- Keeps a valve's disc on its stem and lifts it when the valve opens.
- Datum: the nut's lower face, which the stem's head pulls against.
- Stem: head 42 mm across, its top 0.4 mm below the datum when the valve is shut. That play must come out right without adjustment. A 34 mm shank turns inside the nut.
- Disc: M52x2 internal thread from −2.4 to 15.6 mm, then a 53 mm bore up to a flat rim at 26.6 mm, 68 mm outside.
- Lock screw: M6 cone point, coming in through the disc at 21.1 mm.
- Pull: up to 22.8 kN if pressure is left above the disc.
- In the fluid: water, oil, gas, steam to 425 °C.
- 1,500 a year, one per valve.

The 0.4 mm of play must not depend on the fitter, so the nut stops on a shoulder. Its 59 mm head lands on the disc's rim, 26.6 mm above the lower face, and of the nut's own sizes only that length affects the play.

The lower 15 mm is threaded M52x2. Above it a 49 mm neck gives the lock screw a plain surface to bite, so the thread isn't bruised and the nut can come out again.

The bore is 34.6 mm, 0.3 mm a side round the shank, so the disc can rock a little. The stem's head then bears on about 390 mm², and 22.8 kN gives 58 MPa.

The head is 10 mm high with two flats 55 mm apart for a spanner. I turn it from 420 stainless bar, as it lives in the fluid.

The part in OpenSCAD (millimetres):

```openscad
// Disc nut.

$fn = 96;

EDGE = 1;
LEDGE_Z = 0;
HEAD_H = 12;
SHANK_D = 34;
SEAT_RING_H = 10;
SEAT_H = 2;
DISC_TOP = 58;
THRUST_T = 5;
THRUST_Z = 14;
HEAD_PLAY = 0.4;
DISC_THREAD = 52;
DISC_NUT_THREAD_L = 15;
DISC_NUT_NECK_D = 49;
DISC_NUT_D = 59;
DISC_NUT_AF = 55;
DISC_NUT_H = 10;
DISC_Z = LEDGE_Z + SEAT_RING_H - SEAT_H;
STEM_Z = DISC_Z + THRUST_Z + THRUST_T;
DISC_NUT_Z = STEM_Z + HEAD_H + HEAD_PLAY;
DISC_NUT_L = DISC_Z + DISC_TOP - DISC_NUT_Z;

eps = 0.01;

// A solid about z from its half section, [radius, height].
module turned(points) {
    rotate_extrude() polygon(points);
}

module nut() {
    bore = SHANK_D / 2 + 0.3;
    r = DISC_THREAD / 2;
    neck = DISC_NUT_NECK_D / 2;
    top = DISC_NUT_L + DISC_NUT_H;

    intersection() {
        turned([
            [bore + EDGE / 2, 0],
            [neck, 0],
            [r, r - neck],
            [r, DISC_NUT_THREAD_L],
            [neck, DISC_NUT_THREAD_L],
            [neck, DISC_NUT_L],
            [DISC_NUT_D / 2, DISC_NUT_L],
            [DISC_NUT_D / 2, top],
            [bore, top],
            [bore, EDGE / 2]
        ]);
        translate([-DISC_NUT_D, -DISC_NUT_AF / 2, -eps])
            cube([2 * DISC_NUT_D, DISC_NUT_AF, top + 2 * eps]);
    }
}

nut();
```
